The thigh of a powered walking trainer is set to the patient by a bar that slides out of the upper link and carries the knee.

Datum: the bar's lower end, on the floor of the knee's pocket.

- Knee pocket: round-ended, 32.15 x 12.15 and 40 deep, with two M5 screws across the flat at 12 and 30 mm.
- Upper link: nylon liners, 150 long, with a round-ended groove 32.3 x 12.3.
- Index pin: 6 mm thick, 6 mm travel, pressing on the rear narrow edge, 20 mm above the link's lower end.
- Thirteen lengths, 10 mm apart. The pin meets the bar at 62 mm when the thigh is shortest and at 182 mm when it is longest.
- An M6 stop screw stands in the flat at 226 mm.
- Load: 82 N m, bending the bar across its 32 mm width.

It is slid by hand and wiped daily. 120 a year.

The bar must be straight, light and smooth, as it slides in nylon for years. I mill it from 6061-T6 flat bar. Section and round edges follow the pocket and liners, with 0.15 and 0.3 mm of play.

It is 236 mm long, which leaves 7 mm of metal beyond the stop screw's hole. Thirteen holes, 6.1 mm across and 6.5 deep, lie in the rear edge. They are blind, so most of the width stays whole. At a hole about 1.15 cm3 remain, and 82 N m give about 71 MPa, a quarter of the yield.

Finding a hole by feel is slow. Each one therefore has a conical ramp, set 1.2 mm towards the lower end, which leads the pin in as the bar sinks.

The M5 screws pass through 5.5 mm holes, because their threads are in the knee. The M6 hole is threaded right through.

CAD program (build123d, mm):

```python
"""Thigh slide.

y points up the leg from the level of the hip axis, with the thigh set 400 long; x points to the rear.
The bar's lower end, from which the brief measures, lies at y = -340.
"""

from collections import namedtuple
from build123d import *

THIGH_LENGTH = 400
HIP_RANGE = (-21, 108)
CLEARANCE = {3: 3.4, 4: 4.5, 5: 5.5, 6: 6.6, 8: 9, 10: 11}
ARM_W = 56
PLUNGER_TRAVEL = 6
INDEX_HOLE = 6.1
NECK_TOP = 100
NECK_SCREW_Y, NECK_POCKET = (72, 90), 40
Drum = namedtuple("Drum", "d chamfer neck_w cover_screw cable_holes")
HIP_DRUM = Drum(135, 8, ARM_W, 120, (-22, 22))
SLIDE_W = 32
SLIDE_T = 12
INDEX_STEP = 10
PIN_FROM_END = 20
RAMP_OFFSET = 1.2
Link = namedtuple("Link", "name drum swing start end foot travel cover bosses screws cuff cuff_way")
THIGH = Link("thigh", HIP_DRUM, HIP_RANGE, -74, -268, NECK_TOP - NECK_POCKET - THIGH_LENGTH, (-30, 90), (-69, -328), (-112, -204), (-98, -245), -238, 1)  # 370 to 490 long
DOWN = (Align.CENTER, Align.CENTER, Align.MAX)
X = Vector(1, 0, 0)


def facing(point, way):
    """A place whose z points out of a face; holes and screws go in along its -z."""
    return Location(Plane(point, z_dir=way))


def drill(places, d, depth):
    with Locations(*places):
        Cylinder(d / 2, depth, align=DOWN, mode=Mode.SUBTRACT)


def pin_y(link):
    return link.end + PIN_FROM_END


def slide_top(link):
    return link.start + link.travel[0]


def stop_y(link):
    return slide_top(link) - 10


RAMP_D = INDEX_HOLE + 2 * RAMP_OFFSET + 0.5


def index_places(link, below=0):
    return [facing((SLIDE_W / 2, pin_y(link) + y - below, 0), X) for y in range(link.travel[0], link.travel[1] + 1, INDEX_STEP)]


link = THIGH
screws = [y - THIGH_LENGTH for y in NECK_SCREW_Y]

with BuildPart() as bar:
    with BuildSketch(Plane.XZ.offset(-slide_top(link))):
        SlotOverall(SLIDE_W, SLIDE_T)
    extrude(amount=slide_top(link) - link.foot)
    drill(index_places(link), INDEX_HOLE, PLUNGER_TRAVEL + 0.5)
    with Locations(*index_places(link, RAMP_OFFSET)):
        Cone(1, RAMP_D - 1, RAMP_D - 2, rotation=(0, 0, 45), mode=Mode.SUBTRACT)
    drill([Pos(0, stop_y(link), SLIDE_T / 2)], 6, SLIDE_T)  # M6
    drill([Pos(0, y, SLIDE_T / 2) for y in screws], CLEARANCE[5], SLIDE_T)

result = bar.part
```
